- This is the hub on which a robot's suspension arm swings, 2.1° each way, about a fixed 25 mm pin.
- Datum: the pin's axis, midway between two chassis plates whose faces are 75 mm apart.
- The arm is 20 mm structural steel with a 45 mm hole. Its middle plane lies 17.5 mm to one side of the datum.
- Two flanged bushes run on the pin, one at each end: 28 mm outside, 20 mm long in their seat, flange 35 × 1.5 mm. They take their final size from an H7 bore.
- Loads: 6.5 kN vertically, and 1.5 kN sideways at the wheel's contact, 270 mm behind and 110 mm below the axis.
- Total end play: about 0.5 mm.
- Need: 600 a year.

The sideways force decides this part. It twists the arm with 1.5 kN × 270 mm = 405 N m, and the two bushes must hold that as a couple. So I use all the width between the plates: 75 mm less two 1.5 mm flanges and 0.6 mm of play gives a boss 71.4 mm long. The bush centres are then 53 mm apart and take 7.7 kN each from the twist, and the worse one about 10 kN with the other loads. A 50 mm boss would raise the twist's share to 13 kN.

The boss is turned from S355, like the arm it is welded to. Its 45 mm outside fits the arm's hole and leaves a wall of 8.5 mm around the bushes.

Welding on one side of the middle pulls the bore, so the 28 mm seat is bored to size afterwards, straight through for both bushes. A 1.5 mm chamfer at each end leads them in.

The model, in CadQuery:

```python
"""Rocker boss."""

import cadquery as cq

WEB_Y = 280
LUG_Y = 355
BUSH_OD = 28
BUSH_RIM = 1.5
BOSS_D, BOSS_L = 45, LUG_Y - WEB_Y - 2 * BUSH_RIM - 0.6

boss = (
    cq.Workplane("XY")
    .cylinder(BOSS_L, BOSS_D / 2)
    .faces(">Z")
    .workplane()
    .hole(BUSH_OD)
    .edges(cq.selectors.RadiusNthSelector(0))
    .chamfer(BUSH_RIM)
)

result = boss
```
